- Carries the left drive wheel and motor of an indoor robot, and swings so that the tyre stays on the floor.
- Datum: wheel axle at the gearhead's face; x outward, y back, z up, in mm.
- Gearhead: 80 square, inboard of x = 0; pilot 34, four M5 on a 94 circle. The motor weighs 1.8 kg and reaches 110 inboard.
- Tyre: 150 diameter, from x = 20 to 60.
- Pivot: 12 pin along x at y = -175, z = 34. It turns with the arm; a bush flange bears at x = 0.
- Spring: 20 across, at x = -22, y = 80, pressing down with 72 N on z = 69. A 10 rod runs down through it, with a 14 shoulder that stops the upward swing at 4.5 degrees.
- Chassis: top at z = 16, with an opening of y = ±49. The arm must rest on it at 3.5 degrees down.
- Load: up to 200 N upward at the tyre.
- 60 a year.

Everything except the spring's seat lies in one plane, so the arm is a single laser-cut plate of 6 mm S235 with one folded tab. A milled or welded arm would add work and give nothing back.

The load twists the plate, because the tyre runs 37 mm beside its middle. Tyre, spring and motor together give 200 x 37 + 72 x 25 + 18 x 58 = 10 N m. In the 28 mm wide end at the pivot that is 10,000 / (0.29 x 28 x 6²) = 34 MPa, which is low for this steel.

The plate is 84 mm wide round the gearhead and clears the opening by 7 mm a side. Behind it a finger runs over the chassis. Its underside, 33 mm above the axle, lands there at 3.5 degrees down.

The tab folds inboard over the finger. Its 19 x 11 slot lets the rod through as the arm swings, yet catches the 14 mm shoulder. The pivot hole is 12.2 mm; the pin is welded in from outside, and the arm is then coated. The pin and a 24 mm circle round it at x = 0 are masked first, because a coated pin would not enter its bush, and paint would wear off under the bush flange.

CAD program (CadQuery, mm):

```python
"""Left swing arm."""

import math
import cadquery as cq

CHASSIS_Z = 85
CHASSIS_T = 6
WHEEL_D = 150
GEARHEAD = 80
GEARHEAD_PCD = 94
GEARHEAD_PILOT = 34
SWING_X, SWING_T, SWING_TOP, SWING_END, SWING_EYE, SWING_ROOT = 150, 6, 132, 98, 14, 16
DROOP = 3.5
PIVOT_Y = -175
PIVOT_Z = 109
PIVOT_D = 12
SPRING_X = 128
SPRING_Y = 80
GUIDE_D = 10
FLOOR = CHASSIS_Z + CHASSIS_T  # top of the chassis plate
CLEAR = {2: 2.4, 2.5: 2.9, 3: 3.4, 4: 4.5, 5: 5.5, 6: 6.6}  # clearance holes


def sin(angle):
    return math.sin(math.radians(angle))


def cos(angle):
    return math.cos(math.radians(angle))


def rim(x, y, r, angle):
    """The point at an angle on a circle."""
    return (x + r * cos(angle), y + r * sin(angle))


AXLE_Z = WHEEL_D / 2
TAB_Z = SWING_TOP + 2 * SWING_T  # where the spring stands
SWING_HEEL = PIVOT_Z + (FLOOR - PIVOT_Z + (SWING_END - PIVOT_Y) * sin(DROOP)) / cos(DROOP)  # meets the chassis as the wheel drops


def make_left_swing_arm():
    half, top, heel, eye, tab = GEARHEAD / 2 + 2, SWING_TOP - AXLE_Z, SWING_HEEL - AXLE_Z, PIVOT_Z - AXLE_Z, 2 * (SWING_END - SPRING_Y)

    plate = (
        cq.Workplane("YZ")
        .polyline([(-half, top), (-half, -half), (half, -half), (half, heel), (SWING_END, heel), (SWING_END, top)])
        .close()
        .extrude(SWING_T)
        .edges("|X")
        .filter(lambda e: abs(abs(e.Center().y) - half) < 0.01 and e.Center().z < top - 1)
        .fillet(6)
    )

    # The lever runs along the tangents of the pivot eye and the root circle
    pivot = (PIVOT_Y, eye, SWING_EYE)
    root = (-half, top - SWING_ROOT, SWING_ROOT)
    dy, dz = root[0] - pivot[0], root[1] - pivot[1]
    heading = math.degrees(math.atan2(dz, dy))
    spread = math.degrees(math.acos((SWING_EYE - SWING_ROOT) / math.hypot(dy, dz)))
    upper, lower = heading + spread, heading - spread
    lever = (
        cq.Workplane("YZ")
        .moveTo(*rim(*pivot, upper))
        .threePointArc(rim(*pivot, heading + 180), rim(*pivot, lower))
        .lineTo(*rim(*root, lower))
        .lineTo(-half, top)
        .threePointArc(rim(*root, (upper + 90) / 2), rim(*root, upper))
        .close()
        .extrude(SWING_T)
    )

    holes = (
        cq.Workplane("YZ")
        .pushPoints([(PIVOT_Y, eye)])
        .circle(PIVOT_D / 2 + 0.1)
        .pushPoints([(0, 0)])
        .circle(GEARHEAD_PILOT / 2 + 0.15)
        .polarArray(GEARHEAD_PCD / 2, 45, 360, 4)
        .circle(CLEAR[5] / 2)
        .extrude(SWING_T)
    )

    # The spring tab, bent over from the top of the plate
    inner, outer = SWING_T, 2 * SWING_T
    leg = SWING_X - SPRING_X + 10
    bend = (-inner, top)
    spring_tab = (
        cq.Workplane("XZ", origin=(0, SPRING_Y, 0))
        .moveTo(SWING_T, top)
        .threePointArc(rim(*bend, outer, 45), (-inner, top + outer))
        .lineTo(-inner - leg, top + outer)
        .lineTo(-inner - leg, top + inner)
        .lineTo(-inner, top + inner)
        .threePointArc(rim(*bend, inner, 45), (0, top))
        .close()
        .extrude(tab / 2, both=True)
    )
    slot = (
        cq.Workplane("XY", origin=(SPRING_X - SWING_X, SPRING_Y, TAB_Z - AXLE_Z))
        .slot2D(GUIDE_D + 9, GUIDE_D + 1, 90)
        .extrude(-SWING_T)
    )

    return plate.union(lever).cut(holes).union(spring_tab).cut(slot)


result = make_left_swing_arm()
```
